- The fixed pole of a push solenoid: it attracts the plunger, stops it and guides its push pin.
- Datum: the outer face of the yoke's front wall; distances run rearward along the axis.
- Yoke's front wall: 0 to 3 mm, with a 14 mm hole, through which this part goes in.
- Yoke's rear wall: 53 to 56 mm, with a 10 mm hole.
- Coil former: 14.1 mm bore.
- A brass guide sleeve, 13 mm bore, ends at 42.5 mm and must be held in line by this part.
- Plunger: 12.9 mm across, ending in a 60° cone with a 6.4 mm flat, which must come to rest at 38 mm. Stroke 8 or 15 mm.
- Push pin: 4 mm, right through. A clip on it, 7 mm across, rests behind this part.
- Return spring: 5.4 mm outside, seated at 40 mm.
- Pull: about 50 N at the end of the stroke, then a blow.
- Four per breaker, 8,000 a year.

Flat pole faces pull weakly across 8 or 15 mm. A hollow 60° cone that matches the plunger's halves the gap, measured square to the faces: 8 × sin 30° = 4 mm. It opens at 33 mm and narrows to the plunger's flat at 38.

The 13.03 mm nose is 10 mm long and pressed into the brass sleeve, which keeps plunger and core in line. Behind it a 13.95 mm shank fills the former's bore up to the yoke.

The shoulder at 53 mm takes the plunger's blow. The 9.95 mm spigot goes through the rear wall and is riveted to a head 12 mm across and 1 mm thick, on which the pin's clip rests.

A 4.2 mm bore guides the pin, and a 5.7 mm pocket seats the spring at 40 mm. Low-carbon C10C is magnetically soft and rivets without cracking.

The part in build123d (millimetres):

```python
"""Coil core. Its spigot is riveted over behind the yoke's rear wall."""

import math
from build123d import *

UP = (Align.CENTER, Align.CENTER, Align.MIN)
RIGHT = (1, 0, 0)
REAR = (0, 1, 0)
ABOVE = (0, 0, 1)


def sin(angle):
    return math.sin(math.radians(angle))


def cos(angle):
    return math.cos(math.radians(angle))


RUN = 0.05
PRESS = 0.03
COIL_L = 56
COIL_PIN_R = 2
YOKE_T = 3
ARMATURE_D = 13
COIL_FLANGE_T = 1
CORE_D, CORE_MOUTH, CONE_TIP, CONE_TIP_D, CONE_ANGLE = 14, 33, 38, 6.4, 60  # from the frame's front
CORE_NOSE_L, CORE_SPIGOT, CORE_HEAD, CORE_BORE = 10, 10, 12, 2 * COIL_PIN_R + 0.2
CONE_SLOPE = sin(CONE_ANGLE / 2) / cos(CONE_ANGLE / 2)
SPRING_BORE = 5.7
SPRING_FLOOR = 40


def outline(*corners):
    """A face through corners (u, v) or (u, v, radius)."""
    spans = []
    for before, here, after in zip(corners[-1:] + corners[:-1], corners, corners[1:] + corners[:1]):
        point, radius = Vector(here[:2]), here[2] if len(here) > 2 else 0
        if not radius:
            spans.append((point,))
            continue
        back, ahead = (Vector(before[:2]) - point).normalized(), (Vector(after[:2]) - point).normalized()
        half = math.acos(back.dot(ahead)) / 2
        leg, rise = radius / math.tan(half), radius / math.sin(half) - radius
        spans.append((point + back * leg, point + (back + ahead).normalized() * rise, point + ahead * leg))
    edges = []
    for span, following in zip(spans, spans[1:] + spans[:1]):
        if len(span) == 3:
            edges.append(Edge.make_three_point_arc(*span))
        if (following[0] - span[-1]).length > 1e-6:
            edges.append(Edge.make_line(span[-1], following[0]))
    return upward(edges)


def upward(edges):
    face = Face(Wire(edges))
    return face if face.normal_at().Z > 0 else -face


def contour(*corners):
    """Half the section of a turned piece, corners (radius, height)."""
    return Plane.XZ * outline(*corners)


def facing(point, way):
    """A place whose z points the given way."""
    return Plane(origin=point, x_dir=REAR if abs(way[0]) > 0.9 else RIGHT, z_dir=way).location


def drill(d, depth, way, *mouths):
    """Holes of a depth, from their mouths along a way."""
    with Locations(*(facing(mouth, way) for mouth in mouths)):
        Cylinder(d / 2, depth, align=UP, mode=Mode.SUBTRACT)


head_d = CORE_HEAD
head_t = COIL_FLANGE_T

tip, nose, shank, spigot = CONE_TIP_D / 2, (ARMATURE_D + PRESS) / 2, (CORE_D - RUN) / 2, (CORE_SPIGOT - RUN) / 2
step, shoulder = CORE_MOUTH + CORE_NOSE_L, COIL_L - YOKE_T
with BuildPart() as core:
    revolve(contour((0, CONE_TIP + tip / CONE_SLOPE), (tip + (CONE_TIP - CORE_MOUTH) * CONE_SLOPE, CORE_MOUTH), (nose - 0.2, CORE_MOUTH), (nose, CORE_MOUTH + 0.8),
                    (nose, step), (shank, step), (shank, shoulder), (spigot, shoulder), (spigot, COIL_L), (0, COIL_L)))
    with Locations((0, 0, COIL_L)):
        Cylinder(head_d / 2, head_t, align=UP)
    drill(CORE_BORE, COIL_L + head_t, ABOVE, (0, 0, 0))
    drill(SPRING_BORE, SPRING_FLOOR, ABOVE, (0, 0, 0))

result = core.part
```
